This is the top of a removable cabinet cover, through which a rectangular column rises and falls; the cover must pull straight forward for service while the column stays in place. From a vertical axis on the cabinet's centreline, the cover's top edge runs 207 mm to each side, 205 mm forward and 184.5 mm back, with its front corners cut off by 82 mm at 45° and bent to a 3 mm outside radius, while the column reaches 95 mm to each side, 135 mm forward and 85 mm back. At the top of its stroke two screw heads, 2.2 mm proud of one of its sides, come up into the opening. A fixed roof tongue, 97.5 mm to each side, fills the space from 88 mm back, a felt wiper will be stuck underneath along the column's front and sides, and 300 are needed a year in oily, dusty air.

Pulling the cover forward past a standing column rules out a closed hole. I make the roof a U, open to the rear, and let the fixed tongue close the space behind the column.

The opening reaches 98 mm to each side and 138 mm forward. That leaves 3 mm at the column's front and sides, which the felt covers, 0.8 mm over the screw heads, and 0.5 mm beside the tongue. The cover's felt can't reach behind the column, since it must pull forward with the cover, so a 3 mm slot between column and tongue stays open to the dust. A felt strip stuck under the tongue's front edge, against the column's back, must close it. In front of the column 67 mm of sheet joins the two 109 mm legs, with room for the felt to be glued on.

It is laser-cut from 1.52 mm DC01 and stays flat. The outline follows the cover's edge, including the radius of its four bends, so the weld can be ground flush before painting. The opening's inner corners have a 6 mm radius.

The part in CadQuery (millimetres):

```python
"""Front roof."""

import cadquery as cq

PANEL = 1.52
CABINET_X, CABINET_FRONT, CABINET_SEAM, CABINET_REAR, CABINET_CHAMFER = 207, -205, 185, 585, 82
CABINET_TOP = 920
SEAM_GAP = 0.5
EAVES = CABINET_TOP - PANEL
COLUMN_X = 95
COLUMN_Y = (-135, 85)


def column_gap(gap):
    """The opening round the column in plan, open to the rear."""
    x, y = COLUMN_X + gap, COLUMN_Y[0] - gap
    return [(-x, y), (x, y), (x, CABINET_REAR), (-x, CABINET_REAR)]


x, c, seam = CABINET_X, CABINET_CHAMFER, CABINET_SEAM - SEAM_GAP
opening = (
    cq.Workplane("XY", origin=(0, 0, EAVES))
    .polyline(column_gap(3))
    .close()
    .extrude(PANEL)
    .edges("|Z")
    .fillet(6)
)
roof = (
    cq.Workplane("XY", origin=(0, 0, EAVES))
    .polyline([(-x, seam), (-x, CABINET_FRONT + c), (c - x, CABINET_FRONT), (x - c, CABINET_FRONT), (x, CABINET_FRONT + c), (x, seam)])
    .close()
    .extrude(PANEL)
    .edges("|Z and (not >Y)")
    .fillet(2 * PANEL)
    .cut(opening)
)

result = roof
```
